Each end of a small hydraulic actuator's rotor runs in one of these, so 800 a year are needed; the load is up to 190 N sideways at 90° a second, in mineral oil, plus light end thrust. The datum is the shoulder at the bottom of a 7.5 mm H7 seat: the seat is 1.7 mm long and opens into an 8 mm bore, where a 6 x 1 O-ring lies against the bearing and a floating washer of 5.7 mm bore lies in front of it. The 4.47 mm journal ends at a 5.6 mm collar whose face stands 2.9 mm from the shoulder, and it needs 0.05 mm of end play there.

A ball bearing this small has a static rating of roughly 100 N, too little for 190 N. A plain bush spreads the load: over a 4.5 mm bore with 2.65 mm of full length it is 190 / (4.5 × 2.65) = 16 MPa. Oil-filled sintered bronze takes that at this slow speed, and it is turned from bar in one chucking.

The body is 7.53 mm across and 1.7 mm long, and presses into the whole seat. A chamfer leads it in. Its front face backs the O-ring.

A nose of 5.6 mm carries on through the O-ring and into the washer, to 2.85 mm from the shoulder. It lengthens the bearing without taking more depth, and meets the collar with the 0.05 mm of play asked for.

Pressing in closes the bore a little, so it is sized with a mandrel afterwards.

The model, in CadQuery:

```python
"""Bearing bush. Porous bronze that runs in the oil; its nose takes end thrust and holds the hub O-ring"""

import cadquery as cq

EDGE = 0.2  # broken edges
END_GAP = 0.1  # between the mouth of the 8 mm bore and the end of the rotor's hub
BUSH_PRESS = 0.03  # interference of the bushes, a fit of H7/s7
COLLAR_D, COLLAR_L = 5.6, 0.6  # at each end of the hub: centres the hub washer, and bears end thrust on the bush
BEARING_BORE = 4.5
HUB_RING_ROOM = 0.8  # O-ring 6 x 1, squeezed 20%: it presses the hub washer on the hub with about 15 N, and takes up wear
WASHER_T = 1
WASHER_SEAT = WASHER_T - END_GAP + HUB_RING_ROOM
BEARING_D, BEARING_SEAT = 7.5, 3.4  # seat H7
END_PLAY = 0.1  # of the collars between the bushes
BEARING_W = BEARING_SEAT - (COLLAR_L - END_GAP) - END_PLAY / 2
BEARING_PRESS_L = BEARING_SEAT - WASHER_SEAT

bush = (
    cq.Workplane("XY")
    .circle((BEARING_D + BUSH_PRESS) / 2)
    .extrude(-BEARING_PRESS_L)
    .faces("<Z")
    .workplane()
    .circle(COLLAR_D / 2)
    .extrude(BEARING_W - BEARING_PRESS_L)
    .faces("<Z")
    .workplane()
    .hole(BEARING_BORE)  # H7, sized with a mandrel once it is pressed in
)
bush = bush.faces(">Z").edges(cq.selectors.RadiusNthSelector(-1)).chamfer(EDGE)
bush = bush.faces("<Z").edges(cq.selectors.RadiusNthSelector(0)).chamfer(EDGE)

result = bush
```
